Carrier for motor, brake and drive board in a robot joint. Datum z = 0 is the casting's seat; plus is rearward.

- Clamped between the seat and a plate at z = −3 by twelve M4 on a 102 mm circle, with a 3 mm dowel among them at 180°. The casting's bore is 94 mm; the plate's pilot is 85.03 mm.
- Stator 85 × 23 mm, glued at z = 9 to 32; windings end at 37.5.
- Rear bearing 37 × 7 mm at z = 40 to 47; air gap 0.6 mm.
- Brake star 42 mm across at z = 53.5. At 180° a 5.96 mm plunger enters it radially and takes 93 N sideways. Its solenoid, 10 × 18 mm, has its base 7.5 mm below the plunger's axis, and is held by two M2.5 screws 23.5 mm apart.
- Board underside at z = 63, three M3 standoffs on an 84 mm circle from 0°, two 3 mm dowels on a 74.6 mm circle at 0° and 120°.
- A lead with a 12.5 × 6 mm plug leaves at radius 36, 96°.
- Transistors at radius 34, 60°, with faces at z = 62, shed 5 W. Between them the pins of the motor plug's socket come through the board.
- 2,000 a year.

With 0.6 mm of air gap, stator and bearing must share an axis. Both bores open to the front, so one clamping on the lathe cuts them. I use 7075-T6 bar, because the plunger strikes the housing directly.

A 3 mm flange is clamped with the reducer, and the wall round the stator is 4.2 mm. The back wall is 11 mm thick and holds the bearing.

Behind it, milling leaves ribs 13 mm high. Three carry the board. A short one has a reamed 6 mm guide, 4 mm long, that takes the plunger's side load, so the solenoid doesn't. The solenoid sits in a pocket 4 mm deep, which brings its plunger level with the star. Its two M2.5 holes are tapped right through the 7 mm that the pocket leaves, because blind ones with 6 mm of thread would be drilled 7.35 mm deep, and so break through into the motor. They are deburred on both sides before the stator is glued in, and their screws must end inside the wall, as the windings lie 1.5 mm in front of it. A fifth rib, 18 mm wide, ends 0.8 mm short of the transistors and takes their heat through gap pads. A 17 × 8 mm window passes the motor's plug.

The model, in build123d:

```python
"""Large motor housing. The casting's seat, which is z = 0 in the brief, lies at z = -23 here."""

import functools
import math
from types import SimpleNamespace
from build123d import *

RATIO, EFFICIENCY = 101, 0.75  # flexspline held, circular spline driven
MOTOR_PLAY = 0.1  # of a motor housing in its casting
BOND = 0.05  # glued seats
LEAD_IN = 0.5
PITCH = {2.5: 0.45, 3: 0.5, 4: 0.7, 6: 1}
CLEAR = {2.5: 2.9, 3: 3.4, 4: 4.5, 8: 9}
POST_THREAD = 7  # depth of the M3 threads
REAM_STOCK, REAM_SPARE = 0.2, 1  # pin holes are drilled so much smaller and deeper
DOWEL_SEAT = 2.98
DOWEL_CLEAR = 3.1
CASE_DOWEL_AT = 180
BOARD_PIN = SimpleNamespace(hole=3.05, depth=5, inward=4.7)
BAND_T = 1.2
PILOT = 2  # depth of the pilots in the stack
MOTOR_FLANGE = 3
PLATE_LIP = 1.2
BACK_LIP = 3
MAGNET_OVER = 2
WINDING_ROOM = 1.5
POSTS = 3
POST_M = 3
MIDDLE_POST = 10
BOARD_T = 1.6
STAR_T = 1.5
SLIP_WASHER_T = 0.8
LINING_T = 0.5
SOLENOID_L = 10
SOLENOID_AXIS = 7.5
EAR_AT = -1
SOLENOID_HOLES = 23.5
SOLENOID_M = 2.5
SOLENOID_SUNK, POCKET_W, POCKET_R = 4, 30, 3.5  # its pocket in the back of the motor housing
PLUNGER_D = 6
GUIDE_L = 4
ENCODER_T = 1.5
ENCODER_HUB = 4
READER_H = 1
READER_GAP = 0.5
RIB_W, GUIDE_W, RIB_ROOM = 7, 12, 0.5
FET_H = 1
PAD_SQUEEZED = 0.8
PIN_SLOT = (5, 2)
BIG_FET = SimpleNamespace(part="CSD19532Q5B", milliohms=4.9, l=6, w=5, row=6.2, aside=5.7, grams=0.1)
BRIDGE_AT = 60
LEAD_AT = 96
SOLENOID_AT = 180
CAN_PAIR, STOP_PAIR = (1.4, "green plastic"), (1.4, "yellow plastic")  # twisted, each of two 0.08 mm2 cores
ARM_BUS = SimpleNamespace(d=4.4, bend=9, cores=[(2.1, "red plastic"), CAN_PAIR, (2.1, "black plastic"), STOP_PAIR])
ARM_PHASES = SimpleNamespace(d=4.6, bend=8.5, cores=[(2.1, "orange plastic")] * 3)


def joint_size(**sizes):
    """One size of joint. Its z runs from the output to the cap and is 0 on the axis of the branch, which points along x."""
    j = SimpleNamespace(**sizes)
    # The reducer is sold as gear_nm at 2000 rpm, and may carry "mean" all day; the joint's rating is that or the motor's, whichever is less.
    j.rated = min(j.mean, math.floor(j.motor_nm * RATIO * EFFICIENCY))
    j.band_w = j.branch - j.bend
    j.band_r = j.r - BAND_T
    j.spigot_l = j.band_w - LEAD_IN
    j.z_face = -j.end - j.gap  # the next limb's collar bears here
    j.z_out = -j.end - PILOT  # circular spline on the output flange
    j.z_web = j.z_out - j.web
    j.z_rollers = j.z_out + j.spline_w
    j.z_case = j.z_rollers + 1
    j.z_brim = j.z_case + j.rollers_w
    j.z_plate = j.z_brim + j.plate_t
    j.z_motor = j.z_plate + j.plate_t
    j.z_seat = j.z_motor + MOTOR_FLANGE
    j.z_nose = j.z_out + 1  # front end of the rotor shaft
    j.z_clip = j.z_nose + j.clip.edge
    j.z_cam = j.z_clip + j.clip.t + 0.1
    j.z_wave = j.z_plate + 1  # nested wave washers, stronger than the wave generator's thrust
    j.z_front = j.z_wave + j.wave.high + (j.wave.count - 1) * j.wave.t  # front bearing
    j.z_seal = j.z_wave - PLATE_LIP
    j.z_stack = j.z_wave + j.ball_w + WINDING_ROOM + j.winding
    j.z_magnets = j.z_stack + j.stack + MAGNET_OVER
    j.z_wall = j.z_stack + j.stack + j.winding + WINDING_ROOM
    j.z_back = j.z_wall + j.back_t
    j.z_lip = j.z_back - BACK_LIP
    j.z_rear = j.z_lip - j.ball_w  # rear bearing; it locates the rotor, and so keeps the encoder's gap
    j.z_pocket = j.z_back - SOLENOID_SUNK
    j.z_star = j.z_pocket + SOLENOID_AXIS - STAR_T / 2
    j.z_slip = j.z_star - LINING_T - SLIP_WASHER_T
    j.z_disc = j.z_star + STAR_T + LINING_T + SLIP_WASHER_T
    j.z_lock = j.z_disc + j.disc.high + j.clip.t  # back of the brake's circlip
    j.z_board = j.z_back + j.rib_h
    j.z_sink = j.z_board - FET_H - PAD_SQUEEZED
    j.z_tail = j.z_board - READER_H - READER_GAP - ENCODER_T
    j.z_parts = j.z_board + BOARD_T
    j.z_ring = j.z_parts + READER_H + READER_GAP
    j.z_tube = j.z_ring + ENCODER_T + ENCODER_HUB
    j.z_bracket = j.z_parts + MIDDLE_POST
    j.rib_in, j.rib_out = j.star_r + RIB_ROOM, j.pilot_r - 1
    j.solenoid_r = j.rib_in + GUIDE_L + SOLENOID_L / 2
    # The large joint's star slips at 189 N m at the joint: over what gravity asks (114), and under the reducer's peak (204).
    j.lining = (j.shaft_r + 0.25, j.disc.od / 2)
    return j


ARM_GROMMET = SimpleNamespace(name="Arm grommet", hole=7, free=4, loom=ARM_BUS, od=11, lip=1.5, grams=0.4)
SHAFT_25 = dict(  # what sits on the rotor shaft of the large and medium joints
    kit="Arm", shaft_r=12.5, shoulder_r=14.2, flats=23, cam_flats=23, bush_r=9.5, bush_l=15, tube_r=7.5, tube_wall=1.5, tube_seal_r=10.5,
    ball="6805", ball_r=18.5, ball_w=7, ball_split=14.5, lip_r=16.5, seal_r=20, back_t=11,
    wave=SimpleNamespace(od=36.6, bore=31, t=0.4, high=1.8, newtons=60, count=3),
    clip=SimpleNamespace(t=1.2, lug=4.4, back=3, hole=2, wide=4, groove=23.9, gap=4.2, edge=1.7),
    star_r=21, star_teeth=4, tooth_w=4, rib_h=13, disc=SimpleNamespace(od=35, bore=25.4, high=0.7),
    phases=ARM_PHASES, window=SimpleNamespace(l=17, w=8, aside=1), bus_plug="Power", motor_plug="Phase", bus_amps=16, amps_on=4, riser_grommet=ARM_GROMMET, cooled=True)
LARGE = joint_size(
    name="Large", r=59, end=61, gap=7, bend=61, branch=72,
    seam=(41.5, 22), crease=(58.5, 49.5, 17), ledge=(55.5, 62.5, 8), top=(46, 73.5, 6), crown=(40, 7), cap_pcr=51, cap_screws={45: 10, 135: 25, 225: 25, 315: 10},
    wall=4.5, collar_r=50, spigot_bore_r=42.5, radial=(12, 4, 14), web=8, pilot_r=47, seat_h=12, shelf=48,  # screws: count, M, length
    case_r=55, case_pcr=51, case=(12, 4, 40), spline_r=42.5, out_pcr=38.5, out=(12, 4, 25),
    gear=25, teeth_r=31.75, spline_w=10, rollers_r=45, rollers_w=20, plate_t=3, brim_r=40, cam_w=7,
    stator_r=42.5, stack=23, winding=5.5, rim=2.2, gap_r=31.5, drum_r=25.5, drum_holes=(8, 19.5, 8), lead_r=36, knob_l=17,
    board_r=47.5, post_r=42, plug_r=33, riser_r=47.5, bridge_r=34, fet=BIG_FET, link_capacitors=10, grommet=ARM_GROMMET,
    disc_t=0.5, disc_free=1.25, disc_newtons=155, gear_nm=87, mean=140, peak=204, motor_nm=2.4, wound="delta, 18 A, 2750 rpm", motor_amps=14,
    grams=dict(outer=430, inner=420, spline=180, flex=140, cam=140, stack=291, windings=170, magnets=191), **SHAFT_25)
UP = (Align.CENTER, Align.CENTER, Align.MIN)
DOWN = (Align.CENTER, Align.CENTER, Align.MAX)


def chamfered(corners):
    """The points of an outline whose corners are (radius, z) or (radius, z, chamfer)."""
    points = []
    for k, (r, z, *cut) in enumerate(corners):
        for other in (corners[k - 1], corners[(k + 1) % len(corners)]) if cut else ():
            share = cut[0] / math.dist((r, z), other[:2])
            points.append((r + (other[0] - r) * share, z + (other[1] - z) * share))
        if not cut:
            points.append((r, z))
    return points


def half_section(corners):
    """The sketch of a round piece."""
    with BuildSketch(Plane.XZ) as section:
        with BuildLine():
            Polyline(chamfered(corners), close=True)
        make_face()
    return section.sketch


def polar(radius, angle, z=0):
    return Vector(radius * math.cos(math.radians(angle)), radius * math.sin(math.radians(angle)), z)


def circle_of(radius, count, z, facing=1, start=None):
    """Places on a bolt circle, their z out of the face; the first stands half a step from x unless start is given."""
    first = 180 / count if start is None else start
    return [Plane(polar(radius, first + 360 * k / count, z), x_dir=(1, 0, 0), z_dir=(0, 0, facing)).location for k in range(count)]


def outward(radius, angle, z):
    """A place on a round face, its z pointing away from the axis."""
    return Plane(polar(radius, angle, z), x_dir=(0, 0, 1), z_dir=polar(1, angle)).location


def drilled_depth(m, depth):
    return depth + 3 * PITCH[m]


@functools.cache
def tapped_hole(m, depth):
    """A blind thread with the core hole that runs on under it."""
    core = (m - PITCH[m]) / 2
    with BuildPart(mode=Mode.PRIVATE) as hole:
        revolve(half_section([(0, 0), (m / 2, 0), (m / 2, -depth), (core, -depth), (core, -drilled_depth(m, depth)), (0, -drilled_depth(m, depth) - core * math.tan(math.radians(20)))]), Axis.Z)
    return hole.part


def pin_hole(d, depth):
    """Reamed H7, in a flat-bottomed pilot hole."""
    pilot = (d - REAM_STOCK) / 2
    with BuildPart(mode=Mode.PRIVATE) as hole:
        revolve(half_section([(0, 0), (d / 2, 0), (d / 2, -depth), (pilot, -depth), (pilot, -depth - REAM_SPARE), (0, -depth - REAM_SPARE)]), Axis.Z)
    return hole.part


def case_dowel(j, z):
    return Pos(polar(j.case_pcr, CASE_DOWEL_AT, z))


def solenoid_place(j):
    return Rot(0, 0, SOLENOID_AT) * Pos(j.solenoid_r, 0, j.z_pocket)


def solenoid_holes(j):
    return [solenoid_place(j) * Pos(EAR_AT, side * SOLENOID_HOLES / 2, 0) for side in (1, -1)]


def guide_place(j):
    """The outer mouth of the plunger's guide."""
    return outward(j.rib_in + GUIDE_L, SOLENOID_AT, j.z_pocket + SOLENOID_AXIS)


def window_place(j):
    """The middle of the phase lead's window. It lies along y, between two ribs, with the lead a little aside."""
    turn = LEAD_AT - math.degrees(math.asin(j.window.aside / j.lead_r))
    return Pos(polar(j.lead_r, LEAD_AT, j.z_back)) * Rot(0, 0, turn) * Pos(0, -j.window.aside)


def post_places(j, z):
    return circle_of(j.post_r, POSTS, z, start=0)


def board_pins(j, z):
    return circle_of(j.post_r - BOARD_PIN.inward, POSTS, z, start=0)[:2]


def pad_w(j):
    return 2 * j.fet.row + j.fet.w


def ribs(j):
    """Angle and width of each rib of a motor housing, in order."""
    return sorted([*((360 * k / POSTS, RIB_W) for k in range(POSTS)), (SOLENOID_AT, GUIDE_W), *([(BRIDGE_AT, math.ceil(pad_w(j)))] if j.cooled else [])])


def bridge_place(j, z):
    return Rot(0, 0, BRIDGE_AT) * Pos(j.bridge_r, 0, z)


def motor_housing_outline(j):
    bore, pilot, shoulder, top = j.stator_r + BOND / 2, j.pilot_r - MOTOR_PLAY / 2, j.z_stack + j.stack, j.z_seat + j.seat_h
    return [
        (bore, j.z_motor, LEAD_IN), (j.case_r, j.z_motor, 0.3), (j.case_r, j.z_seat, 0.3), (pilot, j.z_seat), (pilot, top), (j.pilot_r - 0.3, top + 1),
        (j.pilot_r - 0.3, j.z_back - 1), (j.rib_out, j.z_back), (j.rib_out, j.z_board, 0.3), (j.rib_in, j.z_board, 0.3), (j.rib_in, j.z_back),
        (j.lip_r, j.z_back, 0.3), (j.lip_r, j.z_lip), (j.ball_r, j.z_lip), (j.ball_r, j.z_wall, LEAD_IN), (j.stator_r - 1, j.z_wall), (j.stator_r - 1, shoulder), (bore, shoulder)]


j = LARGE

with BuildPart() as housing:
    revolve(half_section(motor_housing_outline(j)), Axis.Z)
    with BuildSketch(Plane.XY.offset(j.z_back)):  # the room between the ribs
        Circle(j.pilot_r)
        for angle, width in ribs(j):
            with PolarLocations(0, 1, angle):
                Rectangle(j.rib_in + GUIDE_L if angle == SOLENOID_AT else j.r, width, align=(Align.MIN, Align.CENTER), mode=Mode.SUBTRACT)
    extrude(amount=j.rib_h, mode=Mode.SUBTRACT)
    with BuildSketch(solenoid_place(j)), Locations((-SOLENOID_L / 2, 0)):  # the solenoid's pocket, open to the rim
        RectangleRounded(j.r, POCKET_W, POCKET_R, align=(Align.MIN, Align.CENTER))
    extrude(amount=SOLENOID_SUNK, mode=Mode.SUBTRACT)
    if j.cooled:
        with Locations(bridge_place(j, j.z_sink)):
            Box(j.bridge_r + 2, pad_w(j) + 2, j.rib_h, align=UP, mode=Mode.SUBTRACT)
            Box(PIN_SLOT[0], pad_w(j) + 2, PIN_SLOT[1], align=DOWN, mode=Mode.SUBTRACT)  # under the pins of the phase socket
    with Locations(guide_place(j)):
        Cylinder(PLUNGER_D / 2, GUIDE_L + 1, align=DOWN, mode=Mode.SUBTRACT)
    with Locations(circle_of(j.case_pcr, j.case[0], j.z_seat)):
        Hole(CLEAR[j.case[1]] / 2)
    with Locations(case_dowel(j, j.z_seat)):
        Hole(DOWEL_CLEAR / 2)
    with Locations(post_places(j, j.z_board)):
        add(tapped_hole(POST_M, POST_THREAD), mode=Mode.SUBTRACT)
    with Locations(board_pins(j, j.z_board)):
        add(pin_hole(DOWEL_SEAT, BOARD_PIN.depth), mode=Mode.SUBTRACT)
    with Locations(solenoid_holes(j)):  # tapped right through, as the pocket's floor is too thin for blind threads
        Cylinder(SOLENOID_M / 2, j.back_t, align=DOWN, mode=Mode.SUBTRACT)
    with BuildSketch(window_place(j)):
        SlotOverall(j.window.l, j.window.w, rotation=90)
    extrude(amount=-j.back_t, mode=Mode.SUBTRACT)

result = housing.part
```
